On our soldering robot the operator changes a worn tip by hand. A thin sleeve slips over the tip, and this nut must draw the sleeve back so that the tip seats on its heater.

Datum: the front face of the iron's body, on the iron's axis. The body carries an external M14 x 1 thread from that face to 12 mm behind it. The sleeve is 11 mm in diameter and runs forward through the nut. Its flange is 12.6 mm in diameter and 1 mm thick, and the flange's front face lies 3 mm ahead of the datum when tight. The wire feeder's parts pass 25 mm from the axis beside the nut. Ahead of the nut, the feeder's needle reaches to 6 mm from the axis at work, and swings out to 15 mm.

The heater ahead works at 390 °C, amid flux fumes. The work pushes the tip back onto its heater, so the nut carries only what fingers tighten. Yearly need: 300.

The nut has to be gripped by fingers close to the tip, so I make it 20 mm in diameter and 17 mm long, well inside the 25 mm limit. At work the needle bars its way off the tip; with the needle swung out, the nut's 10 mm radius passes it by 5 mm. Stainless 303 resists flux and conducts far less heat than brass or aluminium.

Even so, the sleeve brings the nut heat from a tip at 390 °C, and it can burn bare fingers. So I have tips changed cold: by the operator's instructions the heater is switched off, and nut and tip cool below 45 °C, before anyone touches them.

A smooth outside would slip in fingers soiled with flux, so a straight knurl of 1 mm pitch runs along the 15 mm between the chamfers. Its 63 grooves are 0.4 mm deep, and its finished crests stand at 20 mm, so the needle keeps its 5 mm.

The front hole is 11.2 mm, 0.1 mm clear of the sleeve all round. That leaves a ledge 0.7 mm wide under the flange, ample for hand tightening. Behind the ledge a 13 mm recess, 2.5 mm long, takes the flange and gives the tap room to run out.

The M14 x 1 thread then runs 10.5 mm to the rear, and 10 mm of it overlaps the body. Both outer ends have 1 mm chamfers. It is turned, knurled, drilled and tapped from bar, then parted off.

The model, in CadQuery:

```python
"""Iron nut. z runs to the rear along the iron's axis; the brief's datum, the body's front face, lies at z = -7."""

import math

import cadquery as cq

nut = (
    cq.Workplane("XZ")
    .polyline([(5.6, -14), (9, -14), (10, -13), (10, 2), (9, 3), (7, 3), (7, -7.5), (6.5, -7.5), (6.5, -10), (5.6, -10)])
    .close()
    .revolve(360, (0, 0), (0, 1))
)

# straight knurl, 1 mm pitch, 0.4 deep; it runs out in the chamfers
knurl = (
    cq.Workplane("XY")
    .workplane(offset=-14)
    .polarArray(10, 0, 360, 63)
    .polygon(4, 0.57 * math.sqrt(2))
    .extrude(17)
)
nut = nut.cut(knurl)

result = nut
```
